- One of a set of exchangeable spur gears that fix how far a gear-cutting machine's table turns for each turn of the hob. This one has 48 teeth.
- The set shares module 3 and a 20 degree pressure angle. Two gears of 48 teeth run at 144 mm centres.
- Seat: 34.98 mm diameter with a 10 mm key standing 3 mm proud, and 32 mm of length for each gear. On some seats two gears sit side by side, each meshing in its own plane.
- The operator slides gears on and off by hand.
- After this train a 1/96 worm pair drives the table, which carries work to 1,250 mm diameter. Tooth errors must hardly show there.
- Load: 100 N m (estimate) / 0.072 m = 1.4 kN at the teeth. Up to about 500 rpm.
- Oiled gear room, two shifts a day.
- 240 a year.

Wear decides the material, since the load is light: 1,390 / (30 x 3 x 0.41) = 38 MPa at the tooth root. Worn flanks would add backlash between hob and table, so the gear is 20MnCr5, hobbed and case-hardened.

The teeth aren't ground after hardening. An error of 0.05 mm at the 72 mm pitch radius shrinks 96 times in the worm pair, and at the rim of the largest work it is 0.05 x 625 / (72 x 96) = 0.0045 mm. The bore is ground, because it centres the teeth.

Of the 32 mm seat the teeth take 30 mm, and a hub of 49 mm diameter takes the other 2 mm. The hub keeps neighbouring gears apart, so a wheel in one plane can't rub on the next as long as every gear is slid on with its hub outward.

The 35 mm bore slides over its seat with 0.02 mm of clearance, and the broached keyway is 3.3 mm deep, which leaves 0.3 mm over the key. No puller is needed.

CAD program (FreeCAD, mm):

```python
"""Change gear 48."""

import FreeCAD as App
import Part
from FreeCAD import Vector
from math import acos, cos, degrees, pi, radians, sin, tan

SLIP = 0.02
CHANGE_M = 3
CHANGE_A = 48
CHANGE_WIDTH = 32
PRESSURE = radians(20)
BACKLASH = 0.08
KEY_SIZES = [(65, (20, 12, 7.5, 4.9, 36)), (44, (14, 9, 5.5, 3.8, 45)), (38, (12, 8, 5, 3.3, 36)), (30, (10, 8, 5, 3.3, 25)), (22, (8, 7, 4, 3.3, 22))]


def polar(r, angle):
    return Vector(r * cos(radians(angle)), r * sin(radians(angle)), 0)


def key_section(d):
    """DIN 6885: width, height, depth in the shaft, depth in the hub, and the length used here."""
    return next(row for over, row in KEY_SIZES if d > over)


def keyed_bore(d, length):
    width, _, _, depth, _ = key_section(d)
    keyway = Part.makeBox(d / 2 + depth, width + SLIP, length, Vector(0, -(width + SLIP) / 2, 0))
    return Part.makeCylinder(d / 2, length).fuse(keyway)


def half_tooth(m, z, r, backlash=BACKLASH):
    """Half the angle that a 20 degree involute tooth takes at radius r, less its share of the backlash."""
    base = m * z / 2 * cos(PRESSURE)
    rolled = acos(base / max(r, base))
    return (pi / 2 - backlash / 2) / z + tan(PRESSURE) - PRESSURE - tan(rolled) + rolled


def gear_section(m, z):
    """A toothed outline with one tooth on +x."""
    root, tip = m * (z / 2 - 1.25), m * (z / 2 + 1)
    middle = (root + tip) / 2

    def flank(r, side, tooth):
        return polar(r, 360 * tooth / z + side * degrees(half_tooth(m, z, r)))

    edges = []
    for k in range(z):
        arcs = [
            (flank(root, -1, k), flank(middle, -1, k), flank(tip, -1, k)),
            (flank(tip, -1, k), polar(tip, 360 * k / z), flank(tip, 1, k)),
            (flank(tip, 1, k), flank(middle, 1, k), flank(root, 1, k)),
            (flank(root, 1, k), polar(root, 360 * (k + 0.5) / z), flank(root, -1, k + 1)),
        ]
        edges += [Part.Arc(*points).toShape() for points in arcs]
    return Part.Face(Part.Wire(edges))


def make_spur_gear(m, z, width, hole, hub):
    gear = gear_section(m, z).extrude(Vector(0, 0, width))
    boss = Part.makeCylinder((hole + 14) / 2, hub, Vector(0, 0, width))
    gear = gear.fuse(boss).removeSplitter()
    return gear.cut(keyed_bore(hole, width + hub)).removeSplitter()


teeth = CHANGE_A

result = make_spur_gear(CHANGE_M, teeth, CHANGE_WIDTH - 2, 35, 2)
Part.show(result)
```
